In an LC fibre port, this part surrounds the sleeve that lines up the plug's ferrule with a fixed ceramic stub. Distances in millimetres from the stub's front face, positive to the rear.

- Stub: 1.25 in diameter to 1.6, then 2.5 in diameter to 4.8. It must be held firmly against a plug force of about 6 N.
- Split sleeve: 5 long, 1.62 outside when sprung on the stub; it needs room to open and mustn't come out.
- Plug ferrule: 1.25, entering from the front.
- Housing: troughs of 3.0 diameter from -1.2 to -0.4 and of 3.6 diameter from 1.5 to 2.8; a slot 4.9 across, from 0.5 to 1.4, must fix the part lengthwise.
- A conductive gasket with a 2.8 hole touches the part at about 0.
- A metal ring on the stub starts at 3.45; keep 0.3 of insulation.
- Front limit -4.5.
- 200,000 a year.

All its faces are round and share one axis, so it is turned from 303 bar, which cuts cleanly. It is 7.2 long, from -4.05 to 3.15, which leaves the 0.3 of bare ceramic.

The mouth is 1.4 wide with a 0.2 chamfer to lead the ferrule in. Behind it the bore opens to 1.75, which gives the 1.62 sleeve room to spring. Where the sleeve touches them, the lip's cone and the stub's step are about 5.2 apart, so the 5 mm sleeve is captive with 0.2 of play.

The rear socket is 2.48, a press fit on the 2.5 stub. The stub goes 1.55 in, and the fit grips over 1.45 of that, behind a 0.1 lead-in. It is bored 0.65 deeper than the stub goes, so a gauge sets the contact face and not the bottom of a bore.

A flange 4.7 across and 0.8 thick sits in the housing's slot. The nose is 2.9, which stretches the gasket's hole by 0.1 for good contact.

The model, in OpenSCAD:

```openscad
// Sleeve case. The nose of an LC receptacle, along z from its mouth.

$fn = 96;

CASE_D = 2.9;
MOUTH_D = 1.4;
MOUTH_L = 0.5;
MOUTH_CHAMFER = 0.2;
CASE_L = 7.2;
CASE_BORE = 1.75;
BARREL_D = 3.5;
SOCKET_L = 2.2;
LEAD_IN = 0.1;
FLANGE_D = 4.7;
FLANGE_AT = 4.65;
FLANGE_T = 0.8;
STUB_D = 2.5;
SOCKET_D = STUB_D - 0.02;
eps = 0.01;

// A blind hole along z, with the drill's point.
module drilled(d, depth) {
    translate([0, 0, CASE_L])
        rotate_extrude()
            polygon([
                [0, eps],
                [d / 2, eps],
                [d / 2, -depth],
                [0, -depth - 0.3 * d]
            ]);
}

// A 45 degree cutter for the rim of a hole that opens at z = 0 and runs up.
module countersink(d, c) {
    translate([0, 0, -eps])
        cylinder(h = c + 2 * eps, r1 = d / 2 + c + eps, r2 = d / 2 - eps);
}

module barrel() {
    translate([0, 0, FLANGE_AT])
        cylinder(h = CASE_L - FLANGE_AT, d = BARREL_D);
}

module flange() {
    translate([0, 0, FLANGE_AT])
        hull() {
            cylinder(h = FLANGE_T, d = FLANGE_D - 2 * LEAD_IN);
            translate([0, 0, LEAD_IN])
                cylinder(h = FLANGE_T - 2 * LEAD_IN, d = FLANGE_D);
        }
}

module case() {
    difference() {
        union() {
            hull() {
                cylinder(h = CASE_L, d = CASE_D - 2 * MOUTH_CHAMFER);
                translate([0, 0, MOUTH_CHAMFER])
                    cylinder(h = CASE_L - MOUTH_CHAMFER, d = CASE_D);
            }
            barrel();
            flange();
        }
        translate([0, 0, -eps])
            cylinder(h = CASE_L + 2 * eps, d = MOUTH_D);
        countersink(MOUTH_D, MOUTH_CHAMFER);
        drilled(CASE_BORE, CASE_L - MOUTH_L);
        drilled(SOCKET_D, SOCKET_L);
        translate([0, 0, CASE_L])
            mirror([0, 0, 1])
                countersink(SOCKET_D, LEAD_IN);
    }
}

case();
```
